- A small brushed motor with its encoder sits in a plastic housing on the wheel arm of a floor-washing robot. This part shuts the housing's open end against spray.
- Housing end: a flat ring, 25.5 mm inside and 28.2 mm outside, broken on top by a notch 12.5 mm wide. The motor's connector, 12 mm wide, stands in it with 0.2 to 0.3 mm free round it.
- Beside the ring the arm's pivot sleeve, 8.64 mm across, stands 0.8 mm beyond the housing's end. Its axis is 18.48 mm from the housing's.
- The motor ends 0.2 mm inside that face and doesn't turn there. Its connector leaves through the side, so no lead passes this part.
- The arm swings past a fixed wall, which leans toward it going up. When the arm's side play is taken up, the sleeve touches the wall, and at the housing's top the wall stands 0.5 mm beyond the housing's end.
- Load: splashes only, no pressure.
- Wash water, detergent and a warm motor.
- Two in each robot, 100,000 a year.

There is only 0.5 mm between the housing and the wall it swings past, which rules out a moulded cap with a rim. A self-adhesive PET film 0.3 mm thick leaves 0.2 mm free. It is stiff enough to span the 25.5 mm opening, and water doesn't soften it.

The disc is 28 mm across. That gives a glued land of (28 - 25.5)/2 = 1.25 mm all round, except at the connector's notch, and keeps the edge 0.1 mm inside the housing's, where it can't be caught and peeled.

At the notch the film alone doesn't keep spray out: it lies 0.2 mm clear of the connector's end, which leaves a slit 12.5 mm long on top of the housing. So before the film is stuck on, the gaps round the connector and the 0.2 mm over its end are filled with a pasty polyurethane sealant, clear of its contacts, and wiped flush with the ring. A paste doesn't run into the motor, and this one is free of silicone, whose vapour fouls a motor's brushes. It must set first; then the film sticks to it across the notch.

A plain round shape can go on at any angle and fits either wheel. It must only be centred, in a simple nest, as its edge passes the pivot sleeve by 18.48 - 14 - 4.32 = 0.16 mm. It is cut on a steel-rule die, a cheap tool that suits thin film.

The model, in FreeCAD:

```python
"""Motor seal."""

import FreeCAD as App
import Part
from FreeCAD import Vector

CAN_SEAL_D = 28
CAN_SEAL_T = 0.3

# Stuck on once the gaps at the motor's connector are filled flush and the sealant has set
film = Part.makeCylinder(CAN_SEAL_D / 2, CAN_SEAL_T)

result = film
Part.show(result)
```
